- Holds an exoskeleton's shin cuff, and slides it from 10 mm back to 30 mm forward to suit the leg.
- Datum: the shank's centre line, on its outer face.
- The shank is 64 mm wide and 19 mm thick; the cuff lies on its inner side, toward the wearer.
- A 3 mm cable to the foot runs down behind the shank. Where it passes the rail, its middle lies 34.5 mm behind the centre line and 7 mm inward of the datum face.
- A guide rail, 30 mm high, runs back on the datum face to 115 mm behind the centre line. Its slot, 6.2 mm wide, takes an M6 clamping lever and an M6 lock screw. At the 0 mm setting they stand 95 and 76 mm behind, and reach up to 13.4 mm past the rail.
- The cuff is held by four M5 screws on an 18 mm square about the centre line.
- Load: the knee drive's 90 Nm peak at 156 mm, so 577 N fore or aft, acting 60 mm inboard of the cuff's seat.
- 200 a year, both legs.

The cuff is on one side of the shank and the rail on the other, so the part goes round the back: a boss behind the shank, and a tongue that passes inside it. Both come from one milled piece of 7075-T6.

The boss spans 67 to 105 mm behind the centre line. At 30 mm forward it still clears the shank's edge by 5 mm, and the foot cable in that gap by 1 mm. It has two M6 threads, 15 mm deep. Two screws in one slot also keep the part from turning.

The tongue is 30 × 10 mm and runs 0.2 mm clear of the shank. The push bends it by 577 × 0.065 = 38 Nm. Across two screw holes, 20 mm of width remains: 113 MPa, well under the yield. A 4 mm radius eases the corner where tongue meets boss.

The lever holds the setting during fitting. The lock screw, at 8 kN and 0.15 friction, then holds 1.2 kN against the 577 N.

The part in build123d (millimetres):

```python
"""Cuff carrier."""

from build123d import *

LINK_OUT = -1
SHANK_IN = -20
RAIL_HEIGHT = 30
CARRIER_THICK, CARRIER_BOSS, CARRIER_ROOT, LEVER_BACK, LOCK_BACK = 10, (67, 105), 4, 95, 76
PITCH = {2.5: 0.45, 3: 0.5, 4: 0.7, 5: 0.8, 6: 1.0, 8: 1.25}
both = lambda *points: [(x, s * y) for x, y in points for s in (1, -1)]
SHIN_CUFF_SCREWS = both((-9, 9), (9, 9))


def top(z):
    """A face at z that looks up."""
    return Plane.XY.offset(z)


def half_section(points):
    with BuildSketch(Plane.XZ) as section:
        Polygon(*points, align=None)
    return section.sketch


def sink(face, points, section):
    """Cuts a hole of this half section at each point. On a face that looks down, the points keep the piece's x and y."""
    flip = -1 if face.z_dir.Z < -0.99 else 1
    tool = Solid.revolve(half_section([(0, 0), *section, (0, section[-1][1])] if section[-1][0] else [(0, 0), *section]).face(), 360, Axis.Z)
    add([face.location * Pos(x, flip * y) * tool for x, y in points], mode=Mode.SUBTRACT)


def holes(face, points, d, depth, point=False):
    """Plain holes; blind ones may end in the drill's point."""
    sink(face, points, [(d / 2, 0), (d / 2, -depth), *([(0, -depth - 0.18 * d)] if point else [])])


def tapped(face, points, d, depth):
    """Blind tapped holes: the drill goes two pitches deeper than the thread."""
    core, deep = (d - PITCH[d]) / 2, depth + 2 * PITCH[d]
    sink(face, points, [(d / 2, 0), (d / 2, -depth), (core, -depth), (core, -deep), (0, -deep - 0.36 * core)])


CARRIER_FLOOR = SHANK_IN - LINK_OUT - 0.2  # its tongue passes under the upper shank

(front, rear), low = CARRIER_BOSS, CARRIER_FLOOR - CARRIER_THICK
with BuildPart() as carrier:
    with BuildSketch(Plane.YZ) as side:
        Polygon((-rear, 0), (-rear, low), (18, low), (18, CARRIER_FLOOR), (-front, CARRIER_FLOOR), (-front, 0), align=None)
        fillet(side.vertices().filter_by(lambda v: v.Y < 0), CARRIER_ROOT)
    extrude(amount=RAIL_HEIGHT / 2, both=True)
    tapped(top(0), [(0, -LEVER_BACK), (0, -LOCK_BACK)], 6, 15)
    holes(top(CARRIER_FLOOR), SHIN_CUFF_SCREWS, 5, CARRIER_THICK)

result = carrier.part
```
